The foot-operated wheel stop of a stair-climbing truck has a sprung lever that pushes a pawl against a wheel; if the wheel swings away, the lever must be caught 4° further on, before it passes its dead centre. The lever is 5 mm thick and turns beside a 2.5 mm steel web: from the web's far face, it occupies 3.5 to 8.5 mm. Its straight lower edge comes to rest on this part, at a lever of about 30 mm about the pivot, with 0.33 N m from the spring and now and then a kick from a boot. One per truck, 300 a year, outdoors.

The spring's share is only 0.33 / 0.03 = 11 N, so kicks set the size. I take 500 N at the lever's middle. The pin has 0.2 mm of play in its hole, so only the weld at the web's far face holds it, 6 mm away: 3 N m on an 8 mm pin with 50 mm³, or 60 MPa. The weld must run all round and 1 mm deep: it then has π/4 × 8² × 1 = 50 mm³ too, and bears the same 60 MPa. Mild steel S235 is enough.

A round pin meets the lever's straight edge on a clean line, whatever the exact angle, and needs no orientation when it is fitted. It is turned from bar, 8 mm in diameter and 8.5 mm long.

That length starts flush with the web's far face, where the pin is welded in from behind, so no weld stands in the lever's way. It ends level with the lever's outer face, which gives 4.5 mm of contact beside the chamfer and nothing sticking out to catch a shoe. A 0.5 mm chamfer at each end leads it into its hole and takes off the sharp edge.

The part in CadQuery (millimetres):

```python
"""Shoe stop."""

import cadquery as cq

LEAD = 0.5  # lead-in chamfer of bores and shaft ends
OUTER_X = {1: 172.5, -1: 149}
STOP_D = 8
LEVER_X = 176
LEVER_T = 5

result = (
    cq.Workplane("XY")
    .circle(STOP_D / 2)
    .extrude(LEVER_X + LEVER_T - OUTER_X[1])
    .faces("<Z or >Z")
    .edges()
    .chamfer(LEAD)
)
```
